A technician's thumb presses this key 600 times a working day, for five years, to fill and empty an electronic pipette. It sits in an oval opening of 20 x 7.4 mm in a wall 1.8 mm thick; on the opening's centre, 3 mm below the wall's outer face, ends the 3.5 mm button of a switch that clicks at 1.6 N within 0.25 mm and must not be held down at rest. Behind the wall other parts leave 5.5 mm above the centre and 6 mm below it, the surface is wiped with 70% ethanol, and 20,000 keys are needed a year.

With 600 presses a day the thumb should find a broad, smooth surface. The key fills the opening as a 19.6 x 7 mm oval with 0.2 mm of play, and its domed top rises 1.45 mm above the wall.

ABS is injection moulded, parted on the flange. Solid, the key would be 4.45 mm thick and would sink visibly on its top, so it is cored 2.4 mm deep from behind, which leaves a roof of about 2 mm. The hollow is 4.2 mm wide, and the 3.5 mm button would slip into it. A web across the middle therefore presses the button. If it were as thick as the roof, it would leave a sink mark just where the thumb lies. It is therefore 1.2 mm thick, 60% of the roof; the button cannot slip past it then either.

A flange keeps the key from falling out. It laps behind the wall by 0.8 mm at the ends and 0.4 mm at the sides. It is 1.0 mm thick in a space of 3 - 1.8 = 1.2 mm, so the switch is free at rest. Resistance to ethanol is to be tested.

CAD program (CadQuery, mm):

```python
"""Pipetting key. z = 0 is its back, on the switch's button, 3 mm below the wall's outer face; +z points out of the wall."""

import cadquery as cq

WALL = 1.8
KEY_PLAY = 0.2
KEY_DEPTH = 3
KEY_FLANGE = KEY_DEPTH - WALL - KEY_PLAY  # the play behind the wall keeps a switch from being held down
OVAL = (19.6, 7)

a, b = OVAL[0] / 2, OVAL[1] / 2
crown = cq.Solid.makeLoft(
    [
        cq.Wire.makeEllipse(
            a - 1.6 * less,
            b - less,
            cq.Vector(0, 0, KEY_DEPTH + z),
            cq.Vector(0, 0, 1),
            cq.Vector(1, 0, 0),
        )
        for z, less in ((0.2, 0), (0.8, 0.35), (1.25, 1.2), (1.45, 2.6))
    ]
)
key = cq.Workplane("XY").ellipse(a, b).extrude(KEY_DEPTH + 0.2).union(cq.Workplane(obj=crown))

# flange
key = key.union(cq.Workplane("XY").ellipse(a + 1, b + 0.6).extrude(KEY_FLANGE))

# cored out round a web that presses the switch, thin enough to leave no sink mark on the top
web = cq.Workplane("XY").box(1.2, 2 * b, 2.4, centered=(True, True, False))
core = cq.Workplane("XY").ellipse(a - 1.8, b - 1.4).extrude(2.4).cut(web)
key = key.cut(core)

result = key
```
